A heated blade seals film to each edge of a carrier tape. This part backs the tape under one blade. Datum: v outward from the tape's edge, x along the track from the middle of the seat.

- The seat in the aluminium rail is 106.2 mm long and 5 mm deep below the tape's ledge, and open at both sides. The ledge reaches 2.8 mm under the tape; the rail's outer face is at v 28, where a bracket stands against it.
- The blade's land is 55 mm long, centred at x 13, and presses from 3.55 to 3.95 mm inside the tape's edge with 40 N, at up to 200 °C.
- For tapes up to 24 mm the support must be drawn back level with the ledge, without measuring.
- The heated shoe above covers x -19 to 45. Fixings must be reachable from above.
- Tape slides over the top all day and mustn't catch.
- Two per machine, so 300 a year.

The seal is only 0.4 mm wide, so its backing must stay flat and sharp under heat and sliding tape. That calls for O1 tool steel: milled with a grinding allowance, hardened, then ground.

The block is 106 x 30 x 5 mm and lies flush with the ledge. Its edge reaches 4.25 mm under the tape, 0.3 mm past the blade's land. The land presses with 40 N / (55 x 0.4 mm²) = 1.8 MPa.

For narrow tapes that edge has to go back by 4.25 - 2.8 = 1.45 mm. The two screw slots allow this travel. They are 4.1 mm wide, and their ends stop on the M4 screws, so each setting is found by pushing. With a width of 30 mm the back edge then lies at v 27.2, still 0.8 mm clear of the bracket.

The slots are 94 mm apart, which puts the screws beyond the shoe's ends, where a key can reach them. The top edges at both ends have 0.5 mm chamfers, so that tape runs on smoothly.

The model, in CadQuery:

```python
"""Anvil."""

import cadquery as cq

LEDGE = 2.8
ANVIL_L = 106
ANVIL_T = 5
ANVIL_LEDGE = 4.25
ANVIL_RAMP = 0.5
ANVIL_W = 30  # slid back, it stays inside the rail's outer face, clear of the bracket there
ANVIL_PITCH, ANVIL_SCREW_V = 94, 20  # the screws lie beyond the shoe's ends
STOP_SLOT_W = 4.1  # a slot whose ends stop on an M4 screw


def make_anvil():
    """For narrow tapes it is slid back in its slots, flush with the ledge."""
    travel = ANVIL_LEDGE - LEDGE
    slots = (
        cq.Workplane("XY", origin=(0, ANVIL_SCREW_V - travel / 2, 0))
        .pushPoints([(-ANVIL_PITCH / 2, 0), (ANVIL_PITCH / 2, 0)])
        .slot2D(travel + STOP_SLOT_W, STOP_SLOT_W, 90)
        .extrude(-ANVIL_T)
    )
    return (
        cq.Workplane("XY", origin=(0, -ANVIL_LEDGE, 0))
        .box(ANVIL_L, ANVIL_W, ANVIL_T, centered=(True, False, False))
        .translate((0, 0, -ANVIL_T))
        .edges("|Y and >Z")
        .chamfer(ANVIL_RAMP)  # the tape runs on over these
        .cut(slots)
    )


result = make_anvil()
```
